- Job: prop the plate that carries a track's front idler against the suspension's cross beam behind it.
- Axes: x forward from the rear sprocket, y from the vehicle's middle, z from the ground.
- Cross beam: 50 mm square, corners rounded by 8 mm, front face at x = 1,787, centre at z = 425.
- Idler plate: upright, outer face at y = 342, rear edge at x = 1,885, lower edge at z = 470, the corner between them rounded by 25 mm. The prop lies against this outer face.
- The idler's carrier slides on the same face and comes back to x = 1,990. Stay clear of it.
- Load: when the vehicle reverses at full pull, the track draws the idler rearward with 8.2 kN.
- Mud, stones, 120 a year.

A level tube from the beam would pass under the idler plate, whose lower edge is 45 mm above the beam's centre. The prop therefore climbs forward at 28 degrees.

It is 40 × 40 × 2 mm S235 tube. If it took all of the 8.2 kN, its axial force would be 8.2 / cos 28° = 9.3 kN. On about 290 mm² that is 32 MPa. The plate pushes on one side of the tube, 20 mm off its axis, which adds a bending moment of 186 N m. On a section modulus of about 3.5 cm³ that is another 53 MPa. The sum of 85 MPa is far below the yield point of 235 MPa, so mild steel is ample.

One end is mitred by 28 degrees to sit flat on the beam. The slanted cut is 45 mm high and stays within the beam's 50. Between its rounded corners the beam is flat for only 34 mm, so at the top and bottom of the cut the weld has to fill a gap of up to 2.3 mm. The other end is square, since it only laps the plate's face.

That square end faces up and forward, while the beam closes the low end. If it were left open, mud and water would collect inside and rust the 2 mm wall. A 2 mm cap of the same steel, with the tube's own outline, is therefore welded tight over the upper end before the tube is fitted. Its weld is ground flush on the side that lies against the plate.

With 185 mm along its axis, the tube laps the plate by 63 mm along its upper edge and 51 mm along its lower edge, good lengths for welds. With the cap, its foremost corner ends near x = 1,962, 28 mm short of the idler's carrier.

The model, in CadQuery:

```python
"""Nose tube: z runs up along its axis from mid-height on the beam's front face, x points down and forward, y points the vehicle's way but counts from the tube's axis."""

import math
import cadquery as cq

TUBE = 40
TUBE_WALL = 2
SHEET = 2  # the cap's thickness
NOSE_ANGLE, NOSE_L = 28, 185


def rounded_bar(w, h, r, z0, z1):
    return (
        cq.Workplane("XY", origin=(0, 0, z0))
        .rect(w, h)
        .extrude(z1 - z0)
        .edges("|Z")
        .fillet(r)
    )


bore = TUBE - 2 * TUBE_WALL
tube = rounded_bar(TUBE, TUBE, 2 * TUBE_WALL, -TUBE, NOSE_L).cut(
    rounded_bar(bore, bore, TUBE_WALL, -TUBE - 1, NOSE_L + 1)
)

# the mitre at the beam
drop = TUBE * math.tan(math.radians(NOSE_ANGLE))
mitre = (
    cq.Workplane("XZ")
    .polyline([(-TUBE, drop), (TUBE, -drop), (TUBE, -2 * TUBE), (-TUBE, -2 * TUBE)])
    .close()
    .extrude(TUBE, both=True)
)
tube = tube.cut(mitre)

# the cap, welded on tight to keep mud and water out
tube = tube.union(rounded_bar(TUBE, TUBE, 2 * TUBE_WALL, NOSE_L, NOSE_L + SHEET))

result = tube
```
